Pressure shell for a motor-driven butterfly valve in 80 mm water pipes: up to 50% glycol, -10 to 120 °C, PN16 with a 24 bar shell test. It fills 46 mm between two flanges, each held by its own eight M16 bolts on 160 mm, and takes a loose rubber seat, squeezed to 94 mm across, with 98 mm tongues 11 to 15 mm and 98.6 mm lips from 19 mm off mid-width. Up from the pipe axis, the stem has 18 mm bushes at 48 to 63 mm on both sides, O-rings in an 18 mm bore at 113 and 121 mm, a 20 mm bush from 128.5 mm and a 30 mm circlip at 152 mm, under an F05 face at 158 mm for a 40 Nm drive; 16 bar on the shut disc puts 3.8 kN on each inner bush, and 10,000 are made a year.

Each flange has its own bolts, so the shell must hold threads for both sides. It is sand-cast in ductile iron, with draft from the middle plane, and then machined. Eight lugs, 38 mm thick, are tapped right through, which gives a bolt from each side 19 mm of M16 thread.

The ring is thinnest at the faces, where the recess for the seat's lips leaves 9.1 mm at a radius of 49.5 mm. At 24 bar it sees 2.4 × 49.5 / 9.1 = 13 MPa. Two grooves, 4 mm wide and 2 mm deep, hold the seat's tongues.

A web 30 mm thick runs along the stem and leaves 6 mm of iron between the 18 mm bore and each of its faces. The bore ends 65 mm below the pipe axis, with 31 mm of iron under it, so the foot needs no seal. The top flange is 65 mm across and 11 mm thick, with four 7 mm holes on 50 mm.

CAD program (build123d, mm):

```python
"""Valve body, drawn with the pipe along z and the stem up along y; the origin is on the pipe's axis at mid-width."""

import math
from build123d import *

FOOT, TOP = 96, 158  # from the pipe's axis to the foot and to the mounting face
FACE = 46  # EN 558 series 20
LUG_PCD, LUGS, LUG_THREAD = 160, 8, 16  # EN 1092-2 PN16 DN80
LUG_R, LUG_W, LUG_FLARE = 12.5, 38, 5
RING_R, WEB_W, NECK_W, PAD_AT, PAD_H = 59.5, 30, 28, 116, 16.3
F05_D, F05_T, F05_PCD, F05_HOLE, F05_SPIGOT, F05_RECESS = 65, 11, 50, 7, 35, 3  # ISO 5211 F05
COLLAR_D, COLLAR_H = 37, 2  # left under the flange inside the nuts' seat
SEAT_OD = 94
LIP_D = 98.6
LIP_Z = 19
TONGUE_D, TONGUE_Z = 98, (11, 15)  # two tongues key the seat into grooves of the body
JOURNAL_D = 18
BORE_END = -65
TOP_BUSH_AT = 128.5
CLIP_BORE, CLIP_FLOOR, WASHER_AT, WASHER_T = 30, 149.2, 150.7, 1.5
CLIP_SLOT = 1.3
BORE_GROOVE = 31.4
LEAD_IN = 0.7


def polar(r, angle, origin=(0, 0)):
    return origin[0] + r * math.cos(math.radians(angle)), origin[1] + r * math.sin(math.radians(angle))


def both(*points):
    """The points, then their mirror images about x, in order round an outline."""
    return [*points, *[(x, -y) for x, y in reversed(points)]]


STUDS = [polar(F05_PCD / 2, 45 + 90 * k) for k in range(4)]


def outline(points, radius=0, inset=0):
    """A polygon with rounded corners, drawn in by inset."""
    with BuildSketch() as shape:
        Polygon(*points, align=None)
        if inset:
            offset(amount=-inset, kind=Kind.INTERSECTION)
        if radius:
            fillet(shape.vertices(), radius)
    return shape.sketch


def rect(x0, x1, y0, y1, radius=0):
    return outline([(x0, y0), (x1, y0), (x1, y1), (x0, y1)], radius)


def circle(d, at=(0, 0)):
    return Pos(*at) * Face(Wire.make_circle(d / 2))


def drafted(sketch, z0, z1, angle=0):
    """The sketch extruded from z0 to z1; its sides lean in by angle on the way."""
    solids = [Solid.extrude(Pos(0, 0, z0) * face, (0, 0, z1 - z0)) for face in sketch.faces()]
    if angle:
        start = Plane((0, 0, z0), z_dir=(0, 0, z1 - z0))
        solids = [s.draft([f for f in s.faces() if abs(f.normal_at().Z) < 0.01], start, angle) for s in solids]
    return solids[0] if len(solids) == 1 else Compound(solids)


def turned(*profile):
    """Points (r, z) revolved about z."""
    return Solid.revolve(Face(Wire.make_polygon([(r, 0, z) for r, z in profile])), 360, Axis.Z)


def body_casting():
    """The cast body without its top flange and bores, parted across the pipe."""
    flank, reach = polar(LUG_R, 90 - LUG_FLARE, (LUG_PCD / 2, 0)), 32
    root = (flank[0] - reach, flank[1] + reach * math.tan(math.radians(LUG_FLARE)))
    neck_top = TOP - F05_T + 2
    with BuildPart() as body:
        with BuildSketch(mode=Mode.PRIVATE) as star:
            Circle(RING_R)
            with PolarLocations(0, LUGS, 180 / LUGS):
                Polygon(*both(flank, root), align=None)
            with PolarLocations(LUG_PCD / 2, LUGS, 180 / LUGS):
                Circle(LUG_R)
            fillet([v for v in star.vertices() if abs(math.hypot(v.X, v.Y) - RING_R) < 0.01 and abs(v.Y) > 1], 3)
        add(drafted(star.sketch, 0, LUG_W / 2, 1))  # draft from the middle plane
        fillet(body.edges().group_by(Axis.Z)[-1], 1.2)
        add(drafted(circle(2 * RING_R - 1.4), LUG_W / 2 - 2, FACE / 2, 2))
        with BuildSketch(mode=Mode.PRIVATE) as web:
            add(outline([(28, -83), (28, 83), (22, 83.5), (12, 87.5), (-12, 87.5), (-22, 83.5), (-28, 83), (-28, -83), (-22, -83.5), (-12, -87.5), (12, -87.5), (22, -83.5)]))
            add(rect(-9, 9, -FOOT, neck_top))
        add(drafted(web.sketch, 0, WEB_W / 2, 1))
        neck = drafted(rect(-NECK_W / 2, NECK_W / 2, -FOOT, neck_top), 0, NECK_W / 2, 1)
        add(neck.fillet(7.5, neck.edges().group_by(Axis.Z)[-1].filter_by(Axis.Y)))
        mirror(about=Plane.XY)
        add(drafted(rect(-NECK_W / 2, NECK_W / 2, PAD_AT - NECK_W / 2, PAD_AT + NECK_W / 2), 0, PAD_H, 1))  # pad for the type plate
    return body.part


stem = Plane.XZ.rotated((180, 0, 0))  # z along the stem
with BuildPart() as body:
    add(body_casting())
    add(stem * drafted(circle(F05_D), TOP - F05_T, TOP))
    add(stem * drafted(circle(COLLAR_D), TOP - F05_T - COLLAR_H, TOP - F05_T))
    recess, groove = LIP_D / 2 + 0.2, WASHER_AT + WASHER_T
    add(turned((0, -FACE), (recess, -FACE), (recess, -LIP_Z), (SEAT_OD / 2, -LIP_Z), (SEAT_OD / 2, LIP_Z), (recess, LIP_Z), (recess, FACE), (0, FACE)), mode=Mode.SUBTRACT)
    add([drafted(circle(TONGUE_D), side * TONGUE_Z[0], side * TONGUE_Z[1]) for side in (1, -1)], mode=Mode.SUBTRACT)
    with PolarLocations(LUG_PCD / 2, LUGS, 180 / LUGS):
        Hole(LUG_THREAD / 2)
    steps = [(JOURNAL_D, BORE_END, TOP), (JOURNAL_D + 2, TOP_BUSH_AT, TOP), (CLIP_BORE, CLIP_FLOOR, TOP), (BORE_GROOVE, groove, groove + CLIP_SLOT), (F05_SPIGOT + 0.1, TOP - F05_RECESS, TOP)]
    add([stem * drafted(circle(d), z0, z1) for d, z0, z1 in steps], mode=Mode.SUBTRACT)
    add(stem * drafted(circle(JOURNAL_D + 2 * LEAD_IN), TOP_BUSH_AT, TOP_BUSH_AT - 2, 30), mode=Mode.SUBTRACT)  # leads the O-rings in
    add([stem * drafted(circle(F05_HOLE, at), TOP - F05_T - 1, TOP) for at in STUDS], mode=Mode.SUBTRACT)

result = body.part
```
